The front end of a 63 mm pneumatic clamp cylinder guides the rod, takes in air and carries the pivot. Sizes in mm; x runs rearward from the front face, angles about the bore, anticlockwise seen from the front, with 0° toward the switch rail.
1. Rod 20: scraper 25x2.5 at x 1.5, seal 26x5 at x 6, pressed bush 23x34 at x 13.
2. Cushion seal 30x4 at x 53.5 for a 24 collar; the piston stops at x 59.
3. Barrel: M66x1.5 from x 52 to 60, O-ring 63x2 ahead of it, shoulder at x 49.
4. Clevis: gap 16.5 (+0.3/0), bushes 15x11.2, at x 27, 35 off axis at 270°.
5. G1/4 ports at x 30: 0°, 90°, 180°. The switch rail's post, with a 16 collar, fills the one at 0°.
6. Speed cartridge M10x0.75 at x 37, 45°; cushion needle M8x0.75 near 135°.
7. Nose spigot 30; four M6 on a 40 circle.
8. Proof 1.72 MPa; 3,120 N along x at the pivot.
9. 4,000 a year.

Ears, ports, valves and rod guide all meet here, so one casting saves joints. At 4,000 a year a gravity die pays. A356 poured quietly takes T6 and stays sound where the ports are drilled; pressure casting would trap gas there.

The die parts through the bore axis, and the flanks draft 1.5° away from it. The clevis slot is milled, because its gap has a tolerance.

The ears run back to the full 74 mm diameter. At the slot's floor the lever is 19 mm: 3,120 × 19 = 59 N m, about 12 MPa in two ears some 35 mm long.

A groove 26 mm across and 15 mm wide round the bush joins the three ports to the speed valve. From the cushion pocket, a slanted 5 mm way leads to that valve, and a 3 mm bleed takes trapped air to the needle, which leans 25° to reach the pocket. A slot 6 mm wide and 0.6 mm deep across the stop face lets air under the piston as it starts back.

The model, in build123d:

```python
"""Rod cover. X runs rearward from the front face; 0 degrees points to +Z and 90 degrees to +Y."""

from functools import cache
from math import asin, atan2, cos, degrees, hypot, radians, tan
from build123d import *

COVER_D = 74
COVER_L = 49
BODY_L = 155
EDGE = 0.5  # lead-in chamfer
LEAD_ANGLE = 30  # of the cone at the mouth of each small seal bore
DRAFT = 1.5  # of the rod cover's die
NOSE_D, NOSE_L = 30, 3
BLOCK_Z, BLOCK_Y, BLOCK_R = 21, 17.5, 24.5  # nose block: half height, far face, corners
LUG_Z, LUG_L = 5.5, 11.6
SHOULDER_X, BOSS_D, BOSS_TAPER = 29.5, 22, 3
MOUNT_CIRCLE, MOUNT_DEPTH = 40, 12  # four M6 holes for a limit switch base
PIVOT_X, PIVOT_Y, EAR_R = 27, -35, 15
EAR_HEEL = (46, -40)
CLEVIS_GAP = 16.5
CLEVIS_W = 40
SLOT_Y, SLOT_X, SLOT_R = -16, 46, 4
RELIEF_X = 40.5  # room for the pivot pin's washers
EAR_BUSH_D = 15
CAST_STOCK, CAST_FILLET, CAST_EDGE = 1, 1.5, 0.8
SPIGOT_END = 60
COVER_THREAD = 66
GASKET_ROOT = 63.4
GASKET_W = 3
RECESS_D, RECESS_DEPTH = 51, 1  # lets air under the piston at its front stop
MOUTH_D = 22.5
LAND_D = 20.6
SCRAPER_X, SCRAPER_D, SCRAPER_W = 1.5, 25, 2.5
ROD_SEAL_X, ROD_SEAL_D, ROD_SEAL_W = 6, 26, 5
BUSH_X, BUSH_D, BUSH_L = 13, 23, 34
GALLERY_X, GALLERY_D, GALLERY_W = 26, 26, 15  # joins the three front ports round the bush
PORT_D = 13.157
PORT_DRILL = 11.8
FRONT_PORT_X = 30
PORT_ANGLES = (0, 90, 180)
PORT_SEAT, POST_SPOT = 34.5, 17  # the rail's post fills the upper front port
PORT_SPOT, PORT_THREAD, PORT_DEPTH = 20, 12.5, 14.6
FRONT_FEED_D = 7
CUSHION_SEAL_W = 4
STOP_WIRE = 0.8
STOP_GROOVE_W = 0.9
STOP_ENTRY = 0.1
VALVE_SEAT, VALVE_FLAT_W = 35, 20
FRONT_VALVE = (37, 45)  # x, angle
VALVE_RING_BORE = 10.3
RING_GROOVE_W = 1.5
RING_LEAD = 0.25
VALVE_THREAD = 10
VALVE_PITCH = 0.75
VALVE_TAPPED = 9.7
VALVE_DRILLED = 14.9
VALVE_BORE = 8.5
VALVE_MOUTH = 9.1
VALVE_DEPTH = 19.6
WAIST_Z = -12.5
PASSAGE_D = 5
SIDE_WAY_D = 4.5
BALL_D = 5
BALL_PRESS = 0.03
BALL_DEPTH = 4.1
CUSHION_THREAD = 8
CUSHION_PITCH = 0.75
CUSHION_SPOT = 10
CUSHION_TAPPED, CUSHION_DRILLED, CUSHION_BORE, CUSHION_MOUTH, CUSHION_DEPTH = 9.3, 10.5, 6, 6.8, 19.5
CUSHION_STOP_Z = -1
FRONT_POCKET_D, FRONT_SEAL_D, FRONT_SEAL_LAND = 26, 30, 1.5
FRONT_LINK_X, FRONT_LINK_LEAN = 44.3, 30  # a slanted way from the pocket into the speed valve's side way, whose mouth a ball closes
FRONT_CUSHION, FRONT_CUSHION_SEAT, FRONT_CUSHION_LEAN = (40, 135), 34.5, 25  # the needle is sunk between the far and the lower port, and points at the pocket
FRONT_ORIFICE = 2.3
FRONT_BLEED_D, FRONT_BLEED_R, FRONT_BLEED_END = 3, 19.5, 49
START_SLOT_W, START_SLOT_DEPTH = 6, 0.6  # across the stop face: lets air under the piston when it starts back
FRONT_FLOOR = SPIGOT_END - RECESS_DEPTH
UP = (Align.CENTER, Align.CENTER, Align.MIN)
SLOPE = tan(radians(DRAFT))


def polygon(points, plane=Plane.XY):
    """A flat face through these corners."""
    return plane * Face(Wire.make_polygon([(a, b, 0) for a, b in points]))


def about_z(profile):
    """The half section of a round piece along Z, from (diameter, z) corners."""
    return polygon([(d / 2, z) for d, z in profile], Plane.XZ)


def about_x(profile):
    """The same along X."""
    return polygon([(x, d / 2) for d, x in profile])


def groove(d, root, start, end):
    return [(d, start), (root, start), (root, end), (d, end)]


def radial(x, angle, radius):
    """A place on the cylinder whose Z points outward."""
    return Location((x, 0, 0), (-angle, 0, 0)) * Location((0, 0, radius))


def stepped_hole(*steps, point=True):
    """A hole down from z = 0, in steps of (diameter, depth); the last ends in a 118 degree point."""
    profile, depth = [(0, 5)], -5
    for d, to in steps:
        profile += [(d, -depth), (d, -to)]
        depth = to
    profile.append((0, -depth - point * steps[-1][0] / 2 / tan(radians(59))))
    return Solid.revolve(about_z(profile), 360, Axis.Z)


def mouth(d, edge=EDGE):
    """The chamfer of a hole that runs down from z = 0."""
    return Solid.revolve(about_z([(0, 0), (d + 2 * edge, 0), (0, -d / 2 - edge)]), 360, Axis.Z)


def lead_in(d, bore, z):
    """The cone from d down to a seal's bore, which begins at z."""
    return Solid.revolve(about_z([(0, z), (d, z), (bore, z - (d - bore) / 2 / tan(radians(LEAD_ANGLE))), (0, z - (d - bore) / 2 / tan(radians(LEAD_ANGLE)))]), 360, Axis.Z)


def stop_groove(d, z, top):
    """The mouth above a needle's thread d, from top, and the snap ring's groove from z down."""
    low = z - STOP_GROOVE_W
    return Solid.revolve(about_z([(0, top), (d + STOP_ENTRY, top), (d + STOP_ENTRY, z), (d + STOP_WIRE, z), (d + STOP_WIRE, low), (0, low)]), 360, Axis.Z)


def tapped_hole(d, pitch, depth):
    """A blind thread with a chamfer, drilled 1.5 pitches deeper."""
    return stepped_hole((d, depth), (round(d - pitch, 2), depth + 1.5 * pitch + 0.2)) + mouth(d)


def wedge(x, way, size=130):
    """All that lies beyond a face across X which is drafted both ways from y = 0; way: 1 behind it, -1 ahead."""
    lean = x - way * SLOPE * size / 2
    return Solid.extrude(polygon([(x, 0), (lean, size / 2), (x + way * size, size / 2), (x + way * size, -size / 2), (lean, -size / 2)],
                                 Plane.XY.offset(-size / 2)), (0, 0, size))


def corners(part, inside):
    """The inside or the outside corners of a solid."""
    faces, found = [(face, face.edges()) for face in part.faces()], []
    for edge in part.edges():
        at = edge.position_at(0.5)
        normals = [face.normal_at(at) for face, edges in faces if edge in edges]
        if len(normals) == 2 and normals[0].dot(normals[1]) < 0.95 and part.is_inside(at + (normals[0] - normals[1]) * 0.05) == inside:
            found.append(edge)
    return ShapeList(found)


def flanks(reach=60):
    """Half height BLOCK_Z at the parting, drafted both ways; a face across X."""
    low = BLOCK_Z - reach * SLOPE
    return [(0, BLOCK_Z), (-reach, low), (-reach, -low), (0, -BLOCK_Z), (reach, -low), (reach, low)]


def port():
    """A G1/4 port, from its seat."""
    return stepped_hole((PORT_D, PORT_THREAD), (PORT_DRILL, PORT_DEPTH), point=False)


def valve_pocket():
    """The bore of a speed valve, from its seat."""
    bore = stepped_hole((VALVE_RING_BORE, RING_GROOVE_W), (VALVE_THREAD, VALVE_TAPPED), (VALVE_THREAD - VALVE_PITCH, VALVE_DRILLED),
                        (VALVE_BORE, VALVE_DEPTH - 0.5), (VALVE_BORE - 0.15, VALVE_DEPTH), point=False)
    return bore + mouth(VALVE_RING_BORE, RING_LEAD) + lead_in(VALVE_MOUTH, VALVE_BORE, -VALVE_DRILLED)


def cushion_pocket(orifice, depth):
    """The bore of a cushion needle, from its seat; its orifice runs on to depth."""
    bore = stepped_hole((CUSHION_SPOT, 0), (CUSHION_THREAD, CUSHION_TAPPED), (CUSHION_THREAD - CUSHION_PITCH, CUSHION_DRILLED),
                        (CUSHION_BORE, CUSHION_DEPTH - 0.5), (CUSHION_BORE - 0.15, CUSHION_DEPTH), point=False)
    return [bore, stop_groove(CUSHION_THREAD, CUSHION_STOP_Z, 0), lead_in(CUSHION_MOUTH, CUSHION_BORE, -CUSHION_DRILLED), stepped_hole((orifice, depth))]


def ball_seat():
    """The steps of a hole that a ball closes."""
    return (BALL_D - BALL_PRESS, BALL_DEPTH - 0.5), (BALL_D - 0.15, BALL_DEPTH)


def along_x(x, angle, radius, way):
    """A place on a face across X whose Z points along X (way 1) or against it."""
    return radial(x, angle, radius) * Location((0, 0, 0), (0, 90 * way, 0))


def ear_outline():
    """Round about the pivot, with a heel that runs back to the rim."""
    pivot, heel, root = Vector(PIVOT_X, PIVOT_Y), Vector(*EAR_HEEL), SLOT_Y / 2
    back = degrees(atan2(heel.Y - PIVOT_Y, heel.X - PIVOT_X) + asin(EAR_R / (heel - pivot).length)) - 90
    front, tip, leave = (pivot + Vector(EAR_R, 0).rotate(Axis.Z, angle) for angle in (180 + DRAFT, -90, back))
    with BuildSketch() as ear:
        with BuildLine():
            ThreePointArc(front, tip, leave)
            Polyline(leave, heel, (heel.X + (root - heel.Y) * SLOPE, root), (front.X - (root - front.Y) * SLOPE, root), front)
        make_face()
    return ear.sketch


@cache
def rod_cover_casting():
    """The rod cover as it leaves the die, which parts at y = 0."""
    r, taper = COVER_D / 2, tan(radians(BOSS_TAPER))
    with BuildPart() as ears:
        extrude(ear_outline(), amount=BLOCK_Z + 1, both=True)
        extrude(polygon(flanks(), Plane.YZ), amount=BODY_L, mode=Mode.INTERSECT)
        fillet(corners(ears.part, False).filter_by(lambda e: e.center().Y < SLOT_Y), CAST_EDGE)
    with BuildPart() as relief:  # room for the pivot pin's washers
        with BuildSketch() as plan:
            Polygon((PIVOT_X - 4, SLOT_Y), (PIVOT_X - 4, -r - 1), (RELIEF_X + 1.2, -r - 1), (RELIEF_X, SLOT_Y), align=None)
            fillet(plan.vertices().group_by(Axis.Y)[-1].sort_by(Axis.X)[-1], 3)
        extrude(amount=r + 1)
        extrude(polygon(flanks(), Plane.YZ), amount=BODY_L, mode=Mode.SUBTRACT)
        fillet(relief.faces().sort_by(Axis.Z)[0].edges().filter_by(lambda e: e.center().X > PIVOT_X and e.center().Y > -r), CAST_FILLET)
    with BuildPart() as cast:
        # full diameter, with three port bosses on its shoulder
        with Locations(along_x(SHOULDER_X - 2, 0, 0, 1)):
            Cylinder(r + 4, COVER_L, align=UP)
        add(wedge(SHOULDER_X, -1), mode=Mode.SUBTRACT)
        with Locations(*[radial(FRONT_PORT_X, angle, r - 25) for angle in PORT_ANGLES]):
            Cone(BOSS_D / 2 + 25 * taper, BOSS_D / 2 - 8 * taper, 33, align=UP)
        with Locations(along_x(0, 0, 0, 1)):
            Cylinder(r, SPIGOT_END, align=UP, mode=Mode.INTERSECT)
        # nose block, with stock on the two corners beside the ears
        with BuildSketch(Plane.YZ) as block:
            with Locations((-0.6, 0)):
                Circle(BLOCK_R + 0.2)
            add(polygon(flanks()), mode=Mode.INTERSECT)
            notch = r - BLOCK_Y + LUG_Z
            Polygon((BLOCK_Y, -LUG_Z), (r, -notch), (r, notch), (BLOCK_Y, LUG_Z), align=None, mode=Mode.SUBTRACT)
            fillet(block.vertices().filter_by(lambda v: v.X > 1), 2)
        extrude(amount=SHOULDER_X + 4)
        fillet(corners(cast.part, True), CAST_FILLET)
        add([relief.part, relief.part.mirror(Plane.XY)], mode=Mode.SUBTRACT)
        fillet(corners(cast.part, False).filter_by(lambda e: hypot((e @ 0.5).Y, (e @ 0.5).Z) > r - 0.1 and (e @ 0.5).X < RELIEF_X + 2), CAST_EDGE)
        add(ears.part)
        # stock for the nose and the spigot
        add(wedge(NOSE_L - CAST_STOCK - 0.7, -1), mode=Mode.SUBTRACT)
        add(wedge(COVER_L + 2 * CAST_STOCK, 1), mode=Mode.SUBTRACT)
        with BuildPart() as stock:
            nose, spigot = NOSE_D + 2 * CAST_STOCK + 0.4, COVER_THREAD + 2 * CAST_STOCK + 0.4
            revolve(about_x([(0, -3), (nose, -3), (nose, COVER_L), (COVER_D - 1, COVER_L), (COVER_D - 1, COVER_L + 1.7), (spigot, COVER_L + 4.2),
                             (spigot, SPIGOT_END + 3), (0, SPIGOT_END + 3)]), Axis.X)
            add(wedge(-CAST_STOCK - 0.5, -1), mode=Mode.SUBTRACT)
            add(wedge(SPIGOT_END + 2 * CAST_STOCK, 1), mode=Mode.SUBTRACT)
    return cast.part


ROD_COVER_FRONT = [(MOUTH_D + 2 * EDGE, 0), (NOSE_D - 2 * EDGE, 0), (NOSE_D, EDGE), (NOSE_D, NOSE_L), (2 * BLOCK_R, NOSE_L), (2 * BLOCK_R, LUG_L)]
ROD_COVER_REAR = [(COVER_D + 2, COVER_L), (GASKET_ROOT, COVER_L), (GASKET_ROOT, COVER_L + GASKET_W), (COVER_THREAD, COVER_L + GASKET_W),
                  (COVER_THREAD, SPIGOT_END - 1), (COVER_THREAD - 2, SPIGOT_END)]
FRONT_SEAL_X = FRONT_FLOOR - FRONT_SEAL_LAND - CUSHION_SEAL_W
FRONT_POCKET_MOUTH = [(RECESS_D, SPIGOT_END), (RECESS_D, FRONT_FLOOR), (FRONT_POCKET_D + 2 * EDGE, FRONT_FLOOR), (FRONT_POCKET_D, FRONT_FLOOR - EDGE)]
BUSH_ENTRY = [(FRONT_POCKET_D, BUSH_X + BUSH_L + (FRONT_POCKET_D - BUSH_D) / 2 / tan(radians(LEAD_ANGLE))), (BUSH_D, BUSH_X + BUSH_L)]
ROD_COVER_BORE = [*FRONT_POCKET_MOUTH, *groove(FRONT_POCKET_D, FRONT_SEAL_D, FRONT_SEAL_X + CUSHION_SEAL_W, FRONT_SEAL_X), *BUSH_ENTRY,
                  *groove(BUSH_D, GALLERY_D, GALLERY_X + GALLERY_W, GALLERY_X), (BUSH_D, BUSH_X), (LAND_D, BUSH_X),
                  *groove(LAND_D, ROD_SEAL_D, ROD_SEAL_X + ROD_SEAL_W, ROD_SEAL_X),
                  (LAND_D, SCRAPER_X + SCRAPER_W), (SCRAPER_D, SCRAPER_X + SCRAPER_W), (SCRAPER_D, SCRAPER_X), (MOUTH_D, SCRAPER_X), (MOUTH_D, EDGE)]
MOUNT_ANGLES = (45, 135, 225, 315)
WAIST_R = VALVE_SEAT + WAIST_Z
SLOT_STEP = -36  # from here out the slot runs right through
FRONT_SPOTS = dict(zip(PORT_ANGLES, (POST_SPOT, PORT_SPOT, PORT_SPOT)))
SIDE_WAY = along_x(FRONT_FLOOR, FRONT_VALVE[1], WAIST_R, 1)
FRONT_LINK = radial(FRONT_LINK_X, FRONT_VALVE[1], WAIST_R) * Location((0, 0, 0), (0, 180 - FRONT_LINK_LEAN, 0))  # 0 at its end, in the side way
FRONT_LINK_L = (WAIST_R - BUSH_D / 2) / cos(radians(FRONT_LINK_LEAN)) + PASSAGE_D / 2
FRONT_NEEDLE = radial(*FRONT_CUSHION, FRONT_CUSHION_SEAT) * Location((0, 0, 0), (0, -FRONT_CUSHION_LEAN, 0))
FRONT_ORIFICE_END = (FRONT_CUSHION_SEAT - BUSH_D / 2) / cos(radians(FRONT_CUSHION_LEAN))
FRONT_BLEED = along_x(FRONT_FLOOR, FRONT_CUSHION[1], FRONT_BLEED_R, 1)

with BuildPart() as cover:
    add(rod_cover_casting())
    # turned: nose, spigot and bore
    outside = 2 * (EAR_R - PIVOT_Y + 10)
    revolve(about_x([*ROD_COVER_FRONT, (outside, LUG_L), (outside, COVER_L), *ROD_COVER_REAR[1:], *ROD_COVER_BORE]), Axis.X, mode=Mode.INTERSECT)
    # clevis
    with BuildSketch(Plane.XZ.offset(-SLOT_Y)):
        RectangleRounded(2 * SLOT_X, CLEVIS_GAP + 0.1, SLOT_R)
    extrude(amount=-PIVOT_Y + EAR_R, mode=Mode.SUBTRACT)
    with Locations((0, SLOT_STEP, 0)):
        Box(2 * SPIGOT_END, 2 * EAR_R, CLEVIS_GAP + 0.1, align=(Align.CENTER, Align.MAX, Align.CENTER), mode=Mode.SUBTRACT)
    with Locations((PIVOT_X, PIVOT_Y)):
        Cylinder(EAR_BUSH_D / 2, 2 * CLEVIS_W, mode=Mode.SUBTRACT)
        with Locations(Location((0, 0, CLEVIS_W / 2 + EDGE)), Location((0, 0, -CLEVIS_W / 2 - EDGE), (180, 0, 0))):
            add(mouth(EAR_BUSH_D, 2 * EDGE), mode=Mode.SUBTRACT)
    # ports and their feeds into the gallery
    for angle, spot in FRONT_SPOTS.items():
        with Locations(radial(FRONT_PORT_X, angle, PORT_SEAT)):
            Cylinder(spot / 2, 5, align=UP, mode=Mode.SUBTRACT)
            add(port() + stepped_hole((FRONT_FEED_D, PORT_SEAT - BUSH_D / 2)), mode=Mode.SUBTRACT)
    # speed valve: flat, pocket, way to the gallery and way to the cushion pocket
    with BuildSketch(Plane(radial(*FRONT_VALVE, VALVE_SEAT))):
        with Locations((-VALVE_FLAT_W / 2, 0)):
            SlotCenterToCenter(VALVE_FLAT_W, VALVE_FLAT_W)
    extrude(amount=5, mode=Mode.SUBTRACT)
    with Locations(radial(*FRONT_VALVE, VALVE_SEAT)):
        add(valve_pocket(), mode=Mode.SUBTRACT)
        add(stepped_hole((PASSAGE_D, VALVE_SEAT - BUSH_D / 2)), mode=Mode.SUBTRACT)
    with Locations(SIDE_WAY):
        add(stepped_hole(*ball_seat(), (SIDE_WAY_D, FRONT_FLOOR - FRONT_VALVE[0])), mode=Mode.SUBTRACT)
    with Locations(FRONT_LINK):
        Cylinder(PASSAGE_D / 2, FRONT_LINK_L, align=UP, mode=Mode.SUBTRACT)
    # cushion valve, between the floor and the cushion pocket
    with Locations(FRONT_NEEDLE):
        Cylinder(CUSHION_SPOT / 2, CUSHION_SPOT, align=UP, mode=Mode.SUBTRACT)
        add(cushion_pocket(FRONT_ORIFICE, FRONT_ORIFICE_END), mode=Mode.SUBTRACT)
    with Locations(FRONT_BLEED):
        add(stepped_hole((FRONT_BLEED_D, FRONT_FLOOR - FRONT_BLEED_END)), mode=Mode.SUBTRACT)
    with BuildSketch(Plane(FRONT_BLEED)):
        with Locations((FRONT_BLEED_R / 2, 0)):
            SlotCenterToCenter(FRONT_BLEED_R, START_SLOT_W)
    extrude(amount=-START_SLOT_DEPTH, mode=Mode.SUBTRACT)
    with Locations(*[along_x(NOSE_L, angle, MOUNT_CIRCLE / 2, -1) for angle in MOUNT_ANGLES]):
        add(tapped_hole(6, 1, MOUNT_DEPTH), mode=Mode.SUBTRACT)

result = cover.part
```
